Fixed toothed jaw of a pipe wrench, replaceable when worn.

- Datum: front corner of its seat; x out of the seat, y toward the mouth's open side.
- Seat: flat ductile iron at x = 0, running rearward.
- Slot in the seat: 8.2 mm wide, 10.5 mm deep, open at the front; its round rear end is centred at y = −14. The rim has a 0.5 mm chamfer.
- Retaining pin: 4 mm, across the slot at (−5, −8.7), in 4.1 mm holes in the iron. It must not carry the drag.
- Opposite: a row of teeth 20 mm wide and about 26 mm long.
- Worst load, on a 25 mm bar: 34 kN onto the seat and 36.5 kN rearward.
- Teeth: 52 HRC or more, in grit and wet.
- 50,000 a year.

Teeth of 52 HRC that also take shock call for a tough alloy steel: 42CrMo4, drop-forged and hardened through to 53 HRC. The seat face and keel are milled and the teeth broached before hardening.

The 36.5 kN drag decides the underside. A keel 8 mm wide and 9.7 mm deep ends in a half-round that fits the slot's end. Over the 9.2 mm below the chamfer that is 36,500 / (8 × 9.2) = about 500 MPa on the iron. The keel stops 0.8 mm short of the slot's floor, so the jaw rests on its seat. A 0.5 mm fillet strengthens the keel's root and clears the slot's chamfer.

The pin hole is 4.2 mm. With the iron's 4.1 mm holes it gives the pin 0.15 mm of play, while the keel bears after 0.1 mm.

The jaw is 27 mm long and 20 mm wide, to match the opposite row. Its teeth, at 2.7 mm pitch, lean forward against the drag.

The model, in FreeCAD:

```python
"""Heel jaw."""

from math import cos, radians, sin, tan
import FreeCAD as App
import Part
from FreeCAD import Vector

FORGE_DRAFT, STOCK = 6, 1
JAW_T = 20
TOOTH_PITCH, TOOTH_LEAN, TOOTH_ROOT, BROACH_DEPTH = 2.7, 30, 0.5, 30
HEEL_FRONT, HEEL_REAR, HEEL_H = 0.6, -26.4, 6.3
HEEL_ROW, HEEL_TEETH = (HEEL_H, -28, 0), 11
PIN_AT = (-5, -8.7)
KEEL_HOLE = 4.2
SLOT_DEPTH = 10.5
SLOT_END = -14
KEEL_T, KEEL_DEPTH, KEEL_FRONT, KEEL_ROOT = 8, 9.7, -0.5, 0.5


def outline(corners, inset, z):
    """A closed wire round counter-clockwise corners (x, y, radius), moved inwards by inset."""
    points = [Vector(x, y, z) for x, y, _ in corners]
    arcs = []
    for i, (_, _, radius) in enumerate(corners):
        before = points[i] - points[i - 1]
        after = points[(i + 1) % len(points)] - points[i]
        n1 = Vector(before.y, -before.x, 0).normalize()
        n2 = Vector(after.y, -after.x, 0).normalize()
        centre = points[i] - (n1 + n2) * (radius / (1 + n1.dot(n2)))
        r = radius - inset
        middle = (n1 + n2).normalize()
        arcs.append((centre + n1 * r, centre + middle * r, centre + n2 * r))
    edges = []
    for i, arc in enumerate(arcs):
        edges.append(Part.Arc(*arc).toShape())
        edges.append(Part.LineSegment(arc[2], arcs[(i + 1) % len(arcs)][0]).toShape())
    return Part.Wire(edges)


def drafted(corners, height, angle, radius):
    """A block on the parting, with drafted walls and its top edges rounded."""
    base = outline(corners, 0, 0)
    top = outline(corners, height * tan(radians(angle)), height)
    block = Part.makeLoft([base, top], True, True)
    return block.makeFillet(radius, [e for e in block.Edges if e.BoundBox.ZMin > height - 0.01])


def whole(half):
    """Both sides of the parting."""
    return half.fuse(half.mirror(Vector(0, 0, 0), Vector(0, 0, 1)))


def tooth_gaps(count):
    """The broach's section, for a row of teeth whose tips lie on the y axis, point to +x and lean to +y."""
    lean, end = radians(TOOTH_LEAN), count * TOOTH_PITCH
    riser = TOOTH_PITCH * sin(lean)
    row = []
    for k in range(count):
        row.append((0, k * TOOTH_PITCH))
        row.append((-riser * cos(lean), k * TOOTH_PITCH + riser * sin(lean)))
    points = [(BROACH_DEPTH, 0), *row, (0, end), (BROACH_DEPTH, end), (BROACH_DEPTH, 0)]
    return Part.Face(Part.makePolygon([Vector(x, y, 0) for x, y in points]))


def heel_forging():
    """The heel jaw as forged, above the parting."""
    x0, x1 = -2 * STOCK, HEEL_H + 2 * STOCK
    jaw = [
        (x0, HEEL_REAR, 2),
        (x1, HEEL_REAR, 2),
        (x1, HEEL_FRONT, 2),
        (x0, HEEL_FRONT, 2),
    ]
    rear = SLOT_END - KEEL_T / 2 - 1.5 * STOCK
    keel = [
        (3, KEEL_FRONT, 2),
        (-KEEL_DEPTH, KEEL_FRONT, 2),
        (-KEEL_DEPTH, rear, 2.5),
        (3, rear - 5, 2),
    ]
    return drafted(jaw, JAW_T / 2, FORGE_DRAFT, 0.8).fuse(
        drafted(keel, KEEL_T / 2 + STOCK, FORGE_DRAFT, 1.5)
    )


# the keel takes the pipe's drag
r = KEEL_T / 2
a, b = Vector(0, SLOT_END, -r), Vector(0, -SLOT_END, -r)
c, d = Vector(0, -SLOT_END, r), Vector(0, SLOT_END, r)
slot = Part.Wire([
    Part.LineSegment(a, b).toShape(),
    Part.Arc(b, Vector(0, -SLOT_END + r, 0), c).toShape(),
    Part.LineSegment(c, d).toShape(),
    Part.Arc(d, Vector(0, SLOT_END - r, 0), a).toShape(),
])
keel = Part.Face(slot).extrude(Vector(-SLOT_DEPTH, 0, 0))
pin_hole = Part.makeCylinder(KEEL_HOLE / 2, 2 * JAW_T, Vector(*PIN_AT, -JAW_T))

teeth = tooth_gaps(HEEL_TEETH).extrude(Vector(0, 0, 2 * JAW_T))
root_x = teeth.BoundBox.XMin + 0.01
teeth = teeth.makeFillet(TOOTH_ROOT, [e for e in teeth.Edges if e.BoundBox.XMax < root_x])
teeth.translate(Vector(*HEEL_ROW) - Vector(0, 0, JAW_T))

body = Part.makeBox(2 * HEEL_H, 80, 2 * JAW_T, Vector(0, -40, -JAW_T)).fuse(keel)
keel_root = [
    e for e in body.Edges
    if e.BoundBox.XMin > -0.1 and e.BoundBox.XMax < 0.1
    and e.BoundBox.ZMin > -5 and e.BoundBox.ZMax < 5
]
body = body.makeFillet(KEEL_ROOT, keel_root)

result = body.common(whole(heel_forging())).cut(pin_hole).cut(teeth).removeSplitter()
Part.show(result)
```
